This shaft carries a track's drive wheel and takes torque from a coupling. Positions run outward along the axis from the inner face of the inboard bearing.

- Two ball bearings, bore 20 mm, at 0 to 12 and 24 to 36, with a spacer ring between them. Their inner rings, 27 mm over the rim, turn with the shaft.
- A loose sleeve at 36 to 48, then an aluminium wheel hub at 48 to 84, bore 20 mm, with a keyway for a 6 × 6 mm key.
- Coupling hub from -4 inward, bore 20 mm and 22.5 mm deep, with the same key section. It must keep 1 mm of free space at its outer face.
- A circlip with a 37 mm opening lies at -1.75 to 0.
- Rings, sleeve and hub are clamped together from the outer end.
- Peak torque 50 N m; radial load 800 N at 64.
- Wet outdoor use; 300 a year.

The coupling leaves 4 mm beside the bearing and wants 1 mm free, so the locating collar is 3 mm thick. At 26 mm across it bears on the inner ring and passes the circlip.

I turn the shaft from 303 stainless bar, which stands the wet and cuts well. The bearing seat is 20.01 mm, tight in the rings; both ends are 19.98 mm, so the hubs slide on. The shaft is 108.5 mm long and stops 0.5 mm inside the hub's outer face. An M8 thread in that end can then clamp the whole stack against the collar.

The hub is aluminium, so its keyway is 32 mm long: 5,000 N on 26 × 2.5 mm gives 77 MPa. The coupling keyway is 20 mm long.

At the outer bearing, 800 N × 34 mm bends the shaft with 35 MPa, and 50 N m twists it with 32 MPa. Within a keyway, a 16.5 mm core sees 57 MPa in torsion.

The part in CadQuery (millimetres):

```python
"""Drive shaft, along z from its coupling end; the brief's zero, the bearing's inner face, is at z = 25."""

import cadquery as cq

PITCH = {3: 0.5, 4: 0.7, 5: 0.8, 6: 1, 8: 1.25}
LEAD_IN = 0.5
AXLE_TAP = 15
BEARING_BORE = 20
BEARING_W = 12
DRIVE_SHAFT = [(19.98, 22), (26, 3), (20.01, 3 * BEARING_W), (19.98, 47.5)]
DRIVE_KEY, HUB_KEY = (6, 20, 3.5), (6, 32, 3.5)
DRIVE_KEYS = [(DRIVE_KEY, 11.5), (HUB_KEY, 90.5)]


def tap_drill(d, pitch):
    return round(d - pitch + 0.001, 1)


def tapped(plane, d, depth):
    """Blind threads, drilled three pitches deeper."""
    pitch = PITCH[d]
    thread = cq.Workplane(plane).circle(d / 2).extrude(-depth)
    drill = cq.Workplane(plane).circle(tap_drill(d, pitch) / 2).extrude(-(depth + 3 * pitch))
    return thread.union(drill)


def length(steps):
    return sum(step[1] for step in steps)


def contour(steps, edge=LEAD_IN):
    """(radius, z) along steps of (diameter, length), with a lead-in on each edge that stands out."""
    points, z = [], 0
    for k, (d, run) in enumerate(steps):
        first, last = (not 0 <= n < len(steps) or d - steps[n][0] > 2.2 * edge for n in (k - 1, k + 1))
        points += [(d / 2 - edge, z), (d / 2, z + edge)] if first else [(d / 2, z)]
        z += run
        points += [(d / 2, z - edge), (d / 2 - edge, z)] if last else [(d / 2, z)]
    return points


def turned(steps):
    """A round piece along z."""
    points = [(0, 0)] + contour(steps) + [(0, length(steps))]
    return cq.Workplane("XZ").polyline(points).close().revolve(360, (0, 0, 0), (0, 1, 0))


def key_seat(shaft_d, key, z):
    """The floor of a keyway on the +x side of a shaft."""
    return cq.Plane(origin=(shaft_d / 2 - key[2], 0, z), xDir=(0, 0, 1), normal=(1, 0, 0))


shaft = turned(DRIVE_SHAFT)
shaft = shaft.cut(tapped(cq.Plane.XY(origin=(0, 0, length(DRIVE_SHAFT))), 8, AXLE_TAP + 1))
for key, z in DRIVE_KEYS:
    shaft = shaft.cut(cq.Workplane(key_seat(BEARING_BORE, key, z)).slot2D(key[1], key[0]).extrude(key[0]))

result = shaft
```
